Background: a 12.5 kW engine on a crop-spraying drone is isolated from its arm by rubber, and needs a carrier between the two. The crank axis is the datum.

- Engine foot: 70 mm square, four M6 threads at (±26, ±26), screwed from below.
- Rubber bushes above and below at (±48, ±48). Their faces are 30 mm across, and each has a 22 mm pilot 2 mm high; opposite pilots should meet.
- A throttle servo moves with the engine. Its body, 40 x 20 mm, passes down through the carrier at (0, 62). Its lugs have M3 holes on a 48 x 10 mm pattern.
- 456 N of thrust upward and 20.2 N m about the crank axis, pulsing at up to 98 Hz.
- Petrol, oil and heat from the engine.
- 300 a year.

All three neighbours sit on one flat piece, so I laser-cut it from 6061-T6. Two 2 mm pilots that meet make the thickness 4 mm. Each corner carries 114 N over the 31 mm from foot screw to bush, or 3.5 N m. On the diagonal section through that screw, 84 mm of metal is left beside the servo's opening. That gives about 16 MPa, which leaves room for the engine's pulses.

The outline is 128 mm square. Its 16 mm corner radii are centred on the bush holes, so each 30 mm rubber face is fully backed, with 5 mm of metal round the hole.

On one side a tab 62 mm wide runs out to y = 82 and frames the servo. The opening has 0.3 mm of play all round. The four servo holes are drilled and tapped M3 in a jig, so no nuts are needed. There is a 36 mm hole in the middle. The plate is tumbled and anodised, with the threads masked.

The part in CadQuery (millimetres):

```python
"""Engine plate. Its top is the engine's foot."""

import cadquery as cq

CLEAR = {3: 3.4, 4: 4.5, 5: 5.5, 6: 6.6}
CLAMP_BOLT = 48
TIP_W = 128
TIP_CORNER = 16
BUSH_PILOT = 22
MOUNT_T, MOUNT_WINDOW, FOOT_BOLT = 4, 36, 26
SERVO = (40, 20)
SERVO_HOLES = (48, 10)
SERVO_Y = 62


def corners(x, y):
    return [(sx * x, sy * y) for sx in (-1, 1) for sy in (-1, 1)]


SERVO_SCREWS = [(x, SERVO_Y + y) for x, y in corners(SERVO_HOLES[0] / 2, SERVO_HOLES[1] / 2)]

base = cq.Workplane("XY", origin=(0, 0, -MOUNT_T))

tab = base.box(SERVO_HOLES[0] + 14, SERVO_Y + SERVO[1], MOUNT_T, centered=(True, False, False))
servo_window = (
    base.center(0, SERVO_Y)
    .box(SERVO[0] + 0.6, SERVO[1] + 0.6, MOUNT_T, centered=(True, True, False))
    .edges("|Z")
    .fillet(1.5)
)

plate = (
    base.box(TIP_W, TIP_W, MOUNT_T, centered=(True, True, False))
    .edges("|Z")
    .fillet(TIP_CORNER)
    .union(tab)
    .edges("|Z")
    .edges(cq.selectors.BoxSelector((-SERVO[0], 0, -MOUNT_T), (SERVO[0], SERVO_Y + SERVO[1] + 1, 0)))
    .fillet(6)
    .cut(servo_window)
)

result = (
    plate.faces(">Z")
    .workplane(origin=(0, 0, 0))
    .hole(MOUNT_WINDOW)
    .pushPoints(corners(CLAMP_BOLT, CLAMP_BOLT))
    .hole(BUSH_PILOT)
    .pushPoints(corners(FOOT_BOLT, FOOT_BOLT))
    .hole(CLEAR[6])
    .pushPoints(SERVO_SCREWS)
    .hole(3)
)
```
